Holds a small camera or warning lamp behind a robot's plastic cover. Three per robot, 360 a year.
- The unit is 90 x 25 mm and 25 mm deep, with square edges at the back, weighs up to 80 g, and looks out through a window or opening. The lamp's lens adds 1.5 mm in front.
- Two M3 threads in its back, 22.5 mm either side of the middle. A 10 mm plug leaves the back 33 mm to one side.
- The smallest surface to mount on is the back of an acrylic pane, 166 x 32 mm. No holes may be made in it.
- The unit must come out upward, plug and all, while the holder stays in place.
- Knocks: 10 g.

No holes in the pane means bonding, and removing the unit upward means a holder open at the top. A stirrup does both: a 2 mm aluminium strip, 32 mm wide, laser cut with four bends.

Its inside is 96 mm wide and 27 mm deep; a camera stands 2 mm behind the pane, and the lamp's lens 0.5 mm behind the cover. The bends at the back set the width: their inside radius is 2 mm, which leaves 92 mm of flat for the unit's 90 mm, so its square edges clear them by 1 mm at each side. An inside of 92 mm would leave only 88 mm of flat, and the edges would ride up on the bends by 0.27 mm. Two feet bring the length to 122 mm, with about 9 x 32 mm of flat bonding face each. A 10 g knock on 80 g is 8 N, which is nothing to that area.

Two 3.4 mm holes in the back take the M3 screws. For the plug there is an 11 mm slot, open at the upper edge. With the screws out, camera, plug and cable lift away together.

The model, in OpenSCAD:

```openscad
/* Camera holder. A stirrup, bonded by its two feet, that holds a camera or the spot lamp from behind; without its two screws the unit slides out upward.

y points up, z points out through the window, and z = 0 is the bonding face of the feet. */

$fn = 96;

CLEAR_3 = 3.4;
HOLDER = [122, 32, 29];
HOLDER_T = 2;
CAMERA = [90, 25, 25];
CAMERA_SCREW_X = 22.5;
CAMERA_PLUG_X = 33;
PLUG_SLOT = 11;
SIDES = [-1, 1];
eps = 0.1;

foot = HOLDER[0] / 2;
wall = CAMERA[0] / 2 + HOLDER_T + 1;  // the unit's back edges stand 1 clear of the bends
back = HOLDER_T - HOLDER[2];
t = HOLDER_T;

// The space on the unit's side of the sheet, with its bends rounded.
module space(radius) {
    offset(r = radius) offset(delta = -radius)
        offset(r = -radius - t) offset(delta = radius + t)
            union() {
                translate([-wall, back]) square([2 * wall, -back + t]);
                translate([-foot - 4 * t, 0]) square([2 * foot + 8 * t, HOLDER[2]]);
            }
}

// The section of a bent sheet: the metal lies around the space, and ends at the feet.
module folded(radius) {
    intersection() {
        difference() {
            offset(r = t) space(radius);
            space(radius);
        }
        translate([-foot, back - t - 1]) square([2 * foot, HOLDER[2] + 2]);
    }
}

module holder() {
    difference() {
        rotate([90, 0, 0])
            linear_extrude(HOLDER[1], center = true)
                folded(t);

        for (s = SIDES)
            translate([s * CAMERA_SCREW_X, 0, back - t - eps])
                cylinder(d = CLEAR_3, h = t + 2 * eps);

        // The plug's slot, open at the top
        translate([CAMERA_PLUG_X, 0, back - t - eps])
            linear_extrude(t + 2 * eps)
                hull()
                    for (y = [0, HOLDER[1]])
                        translate([0, y]) circle(d = PLUG_SLOT);
    }
}

holder();
```
